An oil-free diaphragm pump needs an inlet valve and an outlet valve in its head, between a chamber plate below and a cover above. They should be quick to replace and impossible to fit the wrong way round.

The datum is the head's axis, on the plate's flat top.

- Both ports are 4 mm across. The inlet port is in the cover at (-5, -9), on a 7 mm seat 1 mm above the plate. The outlet port is in the plate at (-5, 9).
- The inlet valve opens down into a pocket 1.5 mm deep, the outlet valve up into one 2.5 mm deep. Both pockets run from x = -8.8 to 1 and are 7.6 mm wide.
- The cover has a recess 25 x 35 mm and 1.55 mm deep, centred on (-1, 0). Its depth can vary by 0.15 mm. Each valve must be sealed from the other and from outside.
- The plate has 2.5 mm pegs at (7.5, -13) and (7.5, 7).
- Pressure difference is 75 kPa, at 50 strokes a second.
- Air and water vapour, 5 to 40 °C outside.
- 3,000 a year, plus spares.

One compression-moulded NBR sheet, 24 x 34 x 1 mm, does the work of two valves and their seals, so there is a single piece to change.

Each valve is a flap 6 mm wide that bends at its root, 6 mm from the port's centre. It covers the 4 mm port by at least 1 mm all round. Closed, it carries 12.6 mm² x 0.075 = 0.94 N, which is 0.08 MPa of shear round the port's edge. A 0.8 mm gap round the flap gives about 19 mm² for the air, more than the port's 12.6.

A bead round each flap seals it and clamps its root. The beads stand 2 mm high in a 1.55 mm recess, so they are squeezed 0.45 mm. With 0.15 mm of scatter, at least 0.3 remains.

The peg holes lie off centre, at y = -13 and 7. Turned over or turned round, the sheet lies at least 6 mm out of place on the pegs, and the cover won't close over it.

The underside is flat and the mould parts there.

CAD program (build123d, mm):

```python
"""Valve sheet. Hung on the plate's pegs. A bead round each flap seals it and clamps its root."""

from build123d import *

PEG_D = 2.5
VALVE_PEGS = [(7.5, -13), (7.5, 7)]
PORT_X = -5
PORT_Y = 9
PORTS = [(PORT_X, -PORT_Y), (PORT_X, PORT_Y)]
VALVE_X, VALVE_L, VALVE_W, VALVE_T, BEAD_OFF, BEAD_W = -1, 24, 34, 1, 0.5, 1.5
BEAD_H = 2
FLAP_W = 6
FLAP_R = 1.5
FLAP_ROOT = 6
FLAP_GAP = 0.8
CUT = Mode.SUBTRACT


def flap_outline(grow=0):
    """A flap about its port, with its root toward +x."""
    with BuildSketch() as flap:
        RectangleRounded(FLAP_W, FLAP_W, FLAP_R)
        Rectangle(FLAP_ROOT, FLAP_W, align=(Align.MIN, Align.CENTER))
        if grow:
            offset(amount=grow)
    return flap.sketch


def flap_room(grow=0):
    """The flap with the gap round it."""
    with BuildSketch() as room:
        add(flap_outline(FLAP_GAP))
        split(bisect_by=Plane.YZ.offset(FLAP_ROOT), keep=Keep.BOTTOM)
        if grow:
            offset(amount=grow)
    return room.sketch


def valve_outline(grow=0):
    with BuildSketch() as outline:
        with Locations((VALVE_X, 0)):
            RectangleRounded(VALVE_L + 2 * grow, VALVE_W + 2 * grow, 3 + grow)
    return outline.sketch


with BuildPart() as sheet:
    with BuildSketch():
        add(valve_outline())
        with Locations(PORTS):
            add(flap_room(), mode=CUT)
            add(flap_outline())
        with Locations(VALVE_PEGS):
            Circle(PEG_D / 2, mode=CUT)
    extrude(amount=VALVE_T)
    with BuildSketch():
        with Locations(PORTS):
            add(flap_room(BEAD_OFF + BEAD_W))
            add(flap_room(BEAD_OFF), mode=CUT)
    extrude(amount=BEAD_H)
    fillet(sheet.edges().group_by(Axis.Z)[-1], BEAD_W / 3)

result = sheet.part
```
